This is the wrist frame of a surgical robot arm; 300 a year. Count from the wrist's centre, with z back toward the forearm and y along the pitch axis. The forearm's end face lies at z = 70, with M4 screws at x = 63, y = ±29 and x = 1, y = ±17, and a 4 mm dowel at x = 8, y = 32. Between the fork's sides swings a body 40 mm wide, 32 mm in radius at the rear. Each side holds a worm wheel, 65.5 mm across, on bearings of 37 mm outside diameter, and a worm parallel to z at x = 37.25, y = ±31. The worm's bearings are 15 and 21 mm outside; its motor sits beyond the end face, centred by a 27 mm spigot and held by two M3 screws at x = 20.25 and 54.25, y = ±16. A worm pushes with up to 640 N. The wheels run in grease and are closed by 70 mm round covers.

Two hollow cheeks joined by a thick neck would waste most of a billet, so the fork is sand cast in A356 and milled where other parts seat.

The slot is 42 mm wide, 1 mm clear of the body on each side, and its floor lies 35 mm from the axis. Each cheek reaches from 21 to 50 mm. From outside it takes a 70 mm cover seat, a 68 mm wheel pocket and a 36.99 mm bearing seat that ends on a lip, so the wheel is located along its axis.

Each worm bore enters from the end face: a 27 mm motor seat, an M22 × 1 thread, the 21 mm bearing seat, and a blind 15 mm seat at the tip. A threaded sleeve takes the thrust toward the motor, and the floor of the tip seat takes it the other way. The sleeve is drawn tight with 10 N m, which clamps the bearing with about 10 / (0.15 × 0.022) = 3000 N. With the worm's 640 N on top, 7 mm of thread bear 3640 / (π × 22 × 7 / 2) = 15 MPa, so aluminium needs no insert.

An M6 hole in each cheek opens into the worm's bore for grease. The outer bevels stand out far enough to keep cast wall over the tip bearings.

CAD program (CadQuery, mm):

```python
"""Fork."""

import math
import cadquery as cq

FOREARM = 450
PITCH = {3: 0.5, 4: 0.7}
CORE = {3: 2.5, 4: 3.3, 6: 5}
CLEAR = {4: 4.5}
SEAT = 0.01
POINT = 0.3  # height of a 118 degree drill point, in diameters


def drill_body(d, depth, tap=0, thread=0):
    """A drilled hole that goes down from the origin, with its thread if there is one."""
    mouth = [(tap / 2, 1), (tap / 2, -thread), (d / 2, -thread)] if tap else [(d / 2, 1)]
    points = [(0, 1), *mouth, (d / 2, -depth), (0, -depth - POINT * d)]
    return cq.Workplane("XZ").polyline(points).close().revolve(360, (0, 0, 0), (0, 1, 0))


def tapped(size, thread):
    return drill_body(CORE[size], thread + 3 * PITCH[size], size, thread)


def turn(profile, side=1):
    """Revolves a turned outline (diameter, and distance out along axis 5)."""
    points = [(d / 2, side * y) for d, y in profile]
    return cq.Workplane("XY").polyline(points).close().revolve(360, (0, 0, 0), (0, 1, 0))


def rounded(points, radius):
    return cq.Sketch().polygon([*points, points[0]]).vertices().fillet(radius)


FACETS = [(90, 54.6, 54.6, 60, 60), (410, 53, 52, 58.5, 50)]  # the forearm's, which counts z from the elbow to the wrist, and x down: z, and from its axis: side, top, upper bevel, lower bevel
WRIST_TILT, WRIST_SEAM = 15, 70  # the motors lean down into the forearm, square to the seam
FORK_ON_FOREARM = cq.Location((0, 0, FOREARM), (0, 1, 0), 180 - WRIST_TILT)  # from the wrist's centre: z runs back along the worms, x up
WORM_HIGH = 37.25
WORM_SIDE = 31
FORK_SCREWS_TOP, FORK_SCREWS_LOW = [(63, y * 29) for y in (-1, 1)], [(1, y * 17) for y in (-1, 1)]
FORK_DOWEL = (8, 32)


def facet_section(z, side, top, upper, lower):
    upper, lower, bottom = upper * math.sqrt(2), lower * math.sqrt(2), 58
    half = [(-top, upper - top), (side - 0.7 - upper, side - 0.7), (0, side), (lower - side + 0.5, side - 0.5), (bottom, lower - bottom)]
    points = [*half, *((x, -y) for x, y in half[::-1])]
    return cq.Wire.makePolygon([cq.Vector(x, y, z) for x, y in points], close=True)


CHEEK_R, CHEEK_Y, SLOT_Y, SLOT_R = 46, 50, 21, 35
CHEEK_SEAT = 37 - SEAT  # for the wheel's inner bearing, a 6706; the outer one sits in the cover
LIP_BORE = 35
LIP_Y = 22.5
CHEEK_WALL_Y = 26
WHEEL_POCKET = 68
COVER_SEAT = 70
COVER_D = 83
WORM_BORE = 15.5
WORM_TIP = (-19, -14)
WORM_BEARING = 50
WORM_SHIM = 0.5  # under the bearing at the worm's tip; chosen so that both bearings are preloaded when the threaded sleeve clamps the rear one
SETTING_SHIM = 1.5
SLEEVE_THREAD = 22
MOTOR_SPIGOT = (27, 2.5)
FORK_THREAD_END = 58
COVER_BEARING_Y = (37, 44)
NECK = [(30, -35), (54, -17), (57, 8), (74, WRIST_SEAM + 8), (-17, WRIST_SEAM + 8), (-38, 24), (-30, 0)]  # the fork seen along axis 5
FORK_FACETS = [(350, 54, *FACETS[1][2:]), (520, 43, 52, 63, 50)]  # as the forearm's; the upper bevels and the neck's front stand out far enough to keep a cast wall over the worms' tip bearings
SLOT = [(-60, -60), (90, -60), (90, 44), (30, 38), (18, SLOT_R), (3.5, SLOT_R), (-28, 84), (-60, 84)]
MOTOR_LUGS = [(x * 17, -15) for x in (-1, 1)]  # from a motor's axis; both lie toward the middle
FILLER, FILLER_BOSS, FILLER_SEAT = (46, 0, 15), 46, 43  # the grease plug, whose hole opens into the worm's bore
FORK_HOLLOW = [(45, -70), (45, 44), (53, 53), (80, 53), (80, -70)]  # y and z: each flank steps in, from the band at the seam to the field round the cheek
FORK_SCOOP, FORK_SCOOP_LONG, FORK_SCOOP_R = (38, 41.2, 409), 60, 8  # a shallow scoop in each lower bevel: its middle, as the forearm counts


def fork_scoop():
    return (
        cq.Workplane("XZ")
        .moveTo(0, -FORK_SCOOP_LONG / 2)
        .threePointArc((FORK_SCOOP_R, 0), (0, FORK_SCOOP_LONG / 2))
        .close()
        .revolve(360, (0, 0, 0), (0, 1, 0))
    )


def fork_outside():
    outline = (
        cq.Sketch()
        .polygon([*NECK, NECK[0]])
        .vertices(cq.selectors.BoxSelector((50, -20, -1), (60, 20, 1)))
        .fillet(18)
    )
    half = cq.Workplane("XZ").placeSketch(outline).extrude(53, taper=1.1)
    fork = half.union(half.mirror("XZ"))
    facets = cq.Solid.makeLoft([facet_section(z, side, top + 20, upper, lower) for z, side, top, upper, lower in FORK_FACETS], True)
    fork = fork.intersect(cq.Workplane(obj=facets.moved(FORK_ON_FOREARM.inverse)))
    fork = fork.cut(cq.Workplane("XY", origin=(0, 0, WRIST_SEAM)).rect(300, 300).extrude(50))
    for side in (-1, 1):
        hollow = rounded([(side * y, z) for y, z in FORK_HOLLOW], 8)
        fork = fork.cut(cq.Workplane("YZ").placeSketch(hollow).extrude(100, both=True))
        x, y, z = FORK_SCOOP
        scoop = fork_scoop().val().moved(FORK_ON_FOREARM.inverse * cq.Location((x, side * y, z)))
        fork = fork.cut(cq.Workplane(obj=scoop))
    fork = fork.union(turn([(0, -CHEEK_Y), (COVER_D + 2, -CHEEK_Y), (2 * CHEEK_R - 1.8, -CHEEK_Y + 5), (2 * CHEEK_R, 0), (2 * CHEEK_R - 1.8, CHEEK_Y - 5), (COVER_D + 2, CHEEK_Y), (0, CHEEK_Y)]))
    for side in (-1, 1):
        boss = turn([(0, WORM_SIDE), (19, WORM_SIDE), (17, FILLER_BOSS), (0, FILLER_BOSS)], side)
        fork = fork.union(boss.translate(FILLER))
    return fork


def fork_slot():
    return cq.Workplane("XZ").placeSketch(rounded(SLOT, 12)).extrude(SLOT_Y, both=True)


def cheek_profile():
    return [(0, SLOT_Y - 1), (LIP_BORE, SLOT_Y - 1), (LIP_BORE, LIP_Y), (CHEEK_SEAT, LIP_Y), (CHEEK_SEAT, CHEEK_WALL_Y - 0.4), (CHEEK_SEAT + 0.8, CHEEK_WALL_Y), (WHEEL_POCKET, CHEEK_WALL_Y), (WHEEL_POCKET, COVER_BEARING_Y[1]), (COVER_SEAT, COVER_BEARING_Y[1]), (COVER_SEAT, CHEEK_Y - 0.5), (COVER_SEAT + 1, CHEEK_Y), (2 * CHEEK_R, CHEEK_Y), (2 * CHEEK_R, 60), (0, 60)]


def worm_bores(d, depth):
    """Flat-bottomed bores on both worms' axes, from the seam."""
    return (
        cq.Workplane("XY", origin=(0, 0, WRIST_SEAM))
        .pushPoints([(WORM_HIGH, side * WORM_SIDE) for side in (-1, 1)])
        .circle(d / 2)
        .extrude(-depth)
    )


def make_fork():
    fork = fork_outside().cut(fork_slot())
    for side in (-1, 1):
        fork = fork.cut(turn(cheek_profile(), side))

    # The seat of the worm's rear bearing is also the core of the sleeve's thread.
    for d, depth in (
        (21 + SEAT, WRIST_SEAM - WORM_BEARING + SETTING_SHIM),
        (SLEEVE_THREAD, WRIST_SEAM - FORK_THREAD_END),
        MOTOR_SPIGOT,
        (WORM_BORE, WRIST_SEAM - WORM_TIP[1]),
        (15 + SEAT, WRIST_SEAM - WORM_TIP[0] + WORM_SHIM),
    ):
        fork = fork.cut(worm_bores(d, depth))

    lugs = [(WORM_HIGH + x, side * (WORM_SIDE + y)) for side in (-1, 1) for x, y in MOTOR_LUGS]
    for points, hole in (
        (lugs, tapped(3, 8)),
        (FORK_SCREWS_LOW, tapped(4, 12)),
        ([FORK_DOWEL], drill_body(4, 9)),
        (FORK_SCREWS_TOP, drill_body(CLEAR[4], 22)),
    ):
        for x, y in points:
            fork = fork.cut(hole.translate((x, y, WRIST_SEAM)))

    recesses = cq.Workplane("XY", origin=(0, 0, 5)).pushPoints(FORK_SCREWS_TOP).circle(9 / 2).extrude(WRIST_SEAM - 16 - 5)
    fork = fork.cut(recesses)

    plug = drill_body(CORE[6], FILLER_SEAT - WORM_SIDE + 1, 6, 6)
    for side in (-1, 1):
        seat = turn([(0, FILLER_SEAT), (13, FILLER_SEAT), (13, CHEEK_Y + 1), (0, CHEEK_Y + 1)], side)
        fork = fork.cut(seat.translate(FILLER))
        x, y, z = FILLER
        fork = fork.cut(plug.rotate((0, 0, 0), (1, 0, 0), -90 * side).translate((x, side * FILLER_SEAT, z)))
    return fork


result = make_fork()
```
